Under a robot's turret a loose steel dog ends the base axis's turn: a fixed pin meets it, pushes it sideways, and is stopped. Design the piece that carries and guides the dog.

- It hangs under a flat flange that ends at radius 213. From the turning axis, the flange has M12 threads at radius 186, ±25 degrees, and 12 mm pin holes at radius 186, ±33 degrees.
- The dog has a head 44 across and 12 thick, uppermost, and a shank 30 across that hangs down through the piece. It stands at radius 205 and slides 46 mm each way, square to the radius.
- A reducer of radius 170 turns with the flange, inside the piece.
- The fixed pin passes 27 mm below the flange.
- Sideways load on the shank: 24 kN from the drive, about 90 kN in a crash.
- 300 a year; oily mist.

Only 27 mm lie between flange and passing pin, so the piece is a flat plate of 25, which leaves 2. S355, laser-cut with its slot, then milled.

The slot is 31 wide for the 30 mm shank. Above it a pocket 45 wide and 12.5 deep takes the head, with 0.5 mm of play under the flange, which covers 25 to 30 of the head's 44 mm. The shank strikes the slot's rounded end over the 12.5 mm that remain: 24,000 / (30 x 12.5) = 64 MPa on average, and 240 in a crash. The lower edge bears more, as the pin strikes the shank below the plate.

The inner edge is hollowed to radius 173 and clears the reducer by 3. The M12 heads are sunk 13 mm, so they stay out of the pin's way. Two spring pins beside them share the sideways load; their holes are blind, 16.5 deep, so the pins cannot drop out.

The part in build123d (millimetres):

```python
"""Stop bracket, built upside down: the origin is on the turning axis, in the flange's face; x points out to the middle of the slot, z down."""

import math
from functools import cache
from typing import NamedTuple
from build123d import *

OVERRUN = 2  # degrees past the axis's working limit, at which the dog meets the end of its slot
PITCH = {3: 0.5, 4: 0.7, 5: 0.8, 6: 1, 8: 1.25, 10: 1.5, 12: 1.75, 16: 2, 20: 2.5}
TAP_DRILL = {3: 2.5, 4: 3.3, 5: 4.2, 6: 5, 8: 6.8, 10: 8.5, 12: 10.2, 16: 14, 20: 17.5}
CLEARANCE = {3: 3.4, 4: 4.5, 5: 5.5, 6: 6.6, 8: 9, 10: 11, 12: 13.5, 16: 18, 20: 22}
COUNTERBORE = {4: 8, 5: 10, 6: 11, 8: 15, 10: 18, 12: 20, 20: 40}
DRILL_POINT = 140
DOWELS = {6: 16, 8: 20, 12: 32}  # length by diameter; half of it stands in each piece
FLIP = Rot(180, 0, 0)


def top(z, x=0, y=0):
    return Plane((x, y, z), x_dir=(1, 0, 0), z_dir=(0, 0, 1))


def bottom(z, x=0, y=0):
    return Plane((x, y, z), x_dir=(1, 0, 0), z_dir=(0, 0, -1))


def polar(radius, angle):
    return radius * math.cos(math.radians(angle)), radius * math.sin(math.radians(angle))


def circle_of(count, diameter, start=None):
    return [polar(diameter / 2, (180 / count if start is None else start) + k * 360 / count) for k in range(count)]


def rise(run, angle):
    return run * math.tan(math.radians(angle))


class Holes(NamedTuple):
    """Holes at points of a face that looks out of the metal. kind: drill, flat, tap or ream; sink: a counterbore's diameter and depth."""
    face: Plane
    points: list
    d: float
    depth: float
    kind: str = "drill"
    sink: tuple = ()

    @property
    def drill_d(self):
        return {"tap": TAP_DRILL.get(self.d), "ream": round(self.d) - (0.2 if self.d < 13 else 0.5)}.get(self.kind, self.d)

    @property
    def drill_depth(self):
        return self.depth + {"tap": 2 * PITCH.get(self.d, 0), "ream": 1}.get(self.kind, 0)

    @property
    def places(self):
        return [self.face.location * Pos(*point) for point in self.points]

    def moved(self, place):
        return self._replace(face=Plane(place * self.face.location))

    def within(self, place):
        return self.moved(place.inverse())

    @property
    def mate(self):
        """Dowel holes as the piece that lies on the face has them."""
        return Holes(Plane(self.face.location * FLIP), [(x, -y) for x, y in self.points], self.d, self.depth + 0.5, self.kind)

    def reversed(self, thick):
        """Through holes as seen from the other side of a wall, as far as their counterbores."""
        return Holes(Plane(self.face.offset(-thick).location * FLIP), [(x, -y) for x, y in self.points], self.d, thick + 0.5 - (self.sink[1] if self.sink else 0))


def dowel_holes(face, points, d=6):
    return Holes(face, points, d, DOWELS[d] / 2, "ream")


class Bolts(NamedTuple):
    """Screws at points of a face: through grip (sunk by sink) into the piece below."""
    face: Plane
    points: list
    size: int
    length: int
    grip: float
    sink: float = 0

    @property
    def clear(self):
        return Holes(self.face, self.points, CLEARANCE[self.size], self.grip + 0.5, sink=(COUNTERBORE[self.size], self.sink) if self.sink else ())

    @property
    def tapped(self):
        engaged = self.length + self.sink - self.grip
        return Holes(self.face.offset(-self.grip), self.points, self.size, engaged + 2 * PITCH[self.size], "tap")

    @property
    def places(self):
        return [self.face.location * Pos(*point, -self.sink) for point in self.points]

    def passing(self, sheet):
        """Clear holes in a sheet below, where a nut takes the screw."""
        return Holes(self.face.offset(-self.grip), self.points, CLEARANCE[self.size], sheet)

    def moved(self, place):
        return self._replace(face=Plane(place * self.face.location))


@cache
def spun(points):
    """The solid that an outline of (r, z) gives about z."""
    with BuildPart() as solid:
        with BuildSketch(Plane.XZ):
            Polygon(*points, align=None)
        revolve(axis=Axis.Z)
    return solid.part


def drill(*sets):
    for holes in sets:
        r, core = holes.d / 2, holes.drill_d / 2
        tip = 0 if holes.kind == "flat" else rise(core, 90 - DRILL_POINT / 2)
        mouth = [(holes.sink[0] / 2, 0), (holes.sink[0] / 2, -holes.sink[1]), (r, -holes.sink[1])] if holes.sink else [(r, 0)]
        below = [(core, -holes.depth), (core, -holes.drill_depth)] if core < r else []
        tool = spun(((0, 0), *mouth, (r, -holes.depth), *below, (0, -holes.drill_depth - tip)))
        add([place * tool for place in holes.places], mode=Mode.SUBTRACT)


def tangents(circles):
    """For circles (x, y, r) in anticlockwise order: the straight from each to the next, and its outward angle."""
    for (x0, y0, r0), (x1, y1, r1) in zip(circles, circles[1:] + circles[:1]):
        out = math.degrees(math.atan2(y1 - y0, x1 - x0) - math.acos((r0 - r1) / math.hypot(x1 - x0, y1 - y0)))
        u, v = polar(1, out)
        yield (x0 + r0 * u, y0 + r0 * v), (x1 + r1 * u, y1 + r1 * v), out


def hull(circles, face=Plane.XY):
    """The outline that a band makes round circles (x, y, r)."""
    runs, edges = list(tangents(circles)), []
    for (x, y, r), (_, a, before), (b, c, after) in zip(circles, runs[-1:] + runs, runs):
        u, v = polar(r, before + (after - before) % 360 / 2)
        edges += [Edge.make_three_point_arc(a, (x + u, y + v), b), Edge.make_line(b, c)]
    return face.location * Face(Wire(edges))


class Reducer(NamedTuple):
    """Output face at z = 0, input toward +z. case: (diameter, up to z) from its start; the last step is its pilot."""
    name: str
    ratio: int
    output_d: float
    bore: float
    start: float
    case: list
    race: float
    case_bolts: Bolts
    output_bolts: Bolts
    kg: tuple  # case, carrier, a bearing, input
    face_seal: float  # the circle round which the output face has its O-ring
    pins: tuple  # the pins that clock it: diameter, their points in the carrier, their points in the case

    @property
    def carrier_dowels(self):
        return dowel_holes(bottom(0), self.pins[1], self.pins[0])

    @property
    def case_dowels(self):
        return dowel_holes(top(self.seat), self.pins[2], self.pins[0])

    @property
    def seat(self):
        return self.case[-2][1]

    @property
    def pilot(self):
        return self.case[-1][0]

    @property
    def end(self):
        return self.case[-1][1]

    @property
    def bearings(self):
        return self.start + 6, self.end - 4 - self.race


J1_UNIT = Reducer("hollow cycloidal reducer 34:1 1960 N m", 34, 260, 100, 8, [(340, 98), (286, 108)], 16,
                  Bolts(bottom(8), circle_of(12, 312, 19), 12, 60, 90, 50), Bolts(bottom(-27), circle_of(12, 200), 12, 45, 27, 2), (25, 26, 1.5, 1.6), 114,
                  (8, [(100, 0)], [polar(156, 86)]))  # two of the case's screws straddle the pinion of the motor that drives it
J1_AT = Pos(0, 0, 157)
STOP_RADIUS = 205
BUFFER = (36, 48, 30)  # the polyurethane sleeve on the fixed pin: its seat, outside, length; its bore is 1 under the seat, so it grips
TURRET_FOOT = J1_AT.position.Z + J1_UNIT.seat
BRACKET_THICK, BRACKET_R = 25, 186
BRACKET_BOLTS = Bolts(bottom(TURRET_FOOT - BRACKET_THICK), [polar(BRACKET_R, a) for a in (25, -25)], 12, 30, BRACKET_THICK, 13)
BRACKET_DOWELS = dowel_holes(bottom(TURRET_FOOT), [polar(BRACKET_R, a) for a in (33, -33)], 12)
STOP_AT = bottom(TURRET_FOOT).location
DOG_HEAD = (44, 12)
DOG_D = 30
DOG_PLAY = 0.5
DOG_TRAVEL = round((BUFFER[1] + DOG_D) / 2 + rise(STOP_RADIUS, OVERRUN))  # each way
BRACKET = [(*BRACKET_DOWELS.points[1], 15), (STOP_RADIUS + 10, -58, 22), (STOP_RADIUS + 10, 58, 22), (*BRACKET_DOWELS.points[0], 15)]
BRACKET_HOLES = [BRACKET_BOLTS.clear.within(STOP_AT), BRACKET_DOWELS.mate.within(STOP_AT)]
DOG_SLOT = [(STOP_RADIUS, s * (DOG_TRAVEL - DOG_PLAY), DOG_D / 2 + DOG_PLAY) for s in (-1, 1)]
DOG_POCKET = [(STOP_RADIUS, s * DOG_TRAVEL, DOG_HEAD[0] / 2 + DOG_PLAY) for s in (-1, 1)]


def bracket_outline():
    """Hollowed to clear the reducer's case."""
    return (hull(BRACKET) - Face(Wire.make_circle(J1_UNIT.case[0][0] / 2 + 3))).face()


with BuildPart() as bracket:
    extrude(bracket_outline(), amount=BRACKET_THICK)
    extrude(hull(DOG_SLOT), amount=BRACKET_THICK, mode=Mode.SUBTRACT)
    extrude(hull(DOG_POCKET), amount=DOG_HEAD[1] + DOG_PLAY, mode=Mode.SUBTRACT)
    drill(*BRACKET_HOLES)

result = bracket.part
```
